When a breaker is overloaded for some time, a strip that bends with heat has to push its trip bar. Each of the three poles has one: 600,000 a year. Heights are from its fixing rivets.

- Two 2 mm rivets, 6 mm apart, clamp it to a flat heater 12 mm wide, which reaches about 160 °C at the trip current. The heater extends 19 mm above the rivets.
- An M3 adjusting screw with a locknut sits 42.5 mm up and does the pushing, away from the heater.
- The bar needs about 9 N there, and about 1.2 mm of movement including the starting gap.
- A small compression spring of 4.1 mm bore rests on the face away from the heater, 6 mm up.
- Room: 14 mm wide, from 5 mm below the rivets to 47 mm above.
- The setting must hold for the breaker's life.

A bimetal's free bend grows with length squared over thickness, but the 9 N pushes it back elastically. At 1.2 mm thick and 42.5 mm long the strip gives way by about 0.9 mm under that force, so it must bend about 2 mm in all. At 1.0 mm it would give way 1.7 times as much.

The strip is blanked from bonded stock. The layer that expands more must face the heater, so that the strip bends toward the bar; collar and pip rise from the other face. It is 12 mm wide at the root, to cover the heater and resist the greatest moment, and tapers to 9 mm at the top, where there is little.

1.2 mm holds little more than two turns of an M3 thread. A collar raised 1 mm from the sheet gives 2.2 mm, over four turns, for the screw to keep its setting with the locknut. A half-sheared pip, 3 mm across and 0.7 mm high, locates the spring without another part.

CAD program (FreeCAD, mm):

```python
"""Bimetal. y runs up the strip, with the rivets at y = 16; the face at z = 0 lies on the heater."""

import FreeCAD as App
import Part
from FreeCAD import Vector

PAD_Z = 23
PIN = 3
BIMETAL_T, BIMETAL_W, BIMETAL_FROM, BIMETAL_TO, ROOT_RIVET, ROOT_AT = 1.2, 12, 11.5, 62.5, 2, (3, 16)
ADJUST_Z = 58.5
ADJUST_COLLAR = 1
PIP_Z = 22
PIP_H = 0.7


def two(x, y):
    return [(-x, y), (x, y)]


def mirrored(half):
    """The corners of a symmetric outline from those of its right half."""
    return half + [(-x, y, r) for x, y, r in reversed(half)]


def plate(corners, t, holes=()):
    """An outline with rounded corners and (centre, diameter) holes, t thick up from z = 0."""
    points = [Vector(x, y, 0) for x, y, r in corners]
    sheet = Part.Face(Part.makePolygon(points + points[:1])).extrude(Vector(0, 0, t))
    for x, y, r in corners:
        if r:
            middle = Vector(x, y, t / 2)
            edges = [e for e in sheet.Edges if e.CenterOfMass.distanceToPoint(middle) < 1e-4]
            sheet = sheet.makeFillet(r, edges)
    for (x, y), d in holes:
        sheet = sheet.cut(Part.makeCylinder(d / 2, t + 2, Vector(x, y, -1)))
    return sheet


def pip(sheet, x, y, t):
    """A half-sheared seat for a spring, on the face of a sheet."""
    seat = Part.makeCylinder(PIN / 2, PIP_H, Vector(x, y, t))
    recess = Part.makeCylinder(PIN / 2, PIP_H, Vector(x, y, 0))
    return sheet.fuse(seat).cut(recess)


BIMETAL = mirrored([(BIMETAL_W / 2, BIMETAL_FROM, 0.5), (BIMETAL_W / 2, PAD_Z, 0), (4.5, BIMETAL_TO, 1.5)])
BIMETAL_HOLES = [(place, ROOT_RIVET + 0.1) for place in two(*ROOT_AT)]

strip = plate(BIMETAL, BIMETAL_T, BIMETAL_HOLES)
strip = pip(strip, 0, PIP_Z, BIMETAL_T)
# collar, tapped M3
collar = Part.makeCylinder(
    (3 + BIMETAL_T) / 2, 2 * ADJUST_COLLAR, Vector(0, ADJUST_Z, BIMETAL_T - ADJUST_COLLAR)
)
strip = strip.fuse(collar).removeSplitter()
strip = strip.cut(Part.makeCylinder(3 / 2, BIMETAL_T + ADJUST_COLLAR + 2, Vector(0, ADJUST_Z, -1)))

result = strip.removeSplitter()
Part.show(result)
```
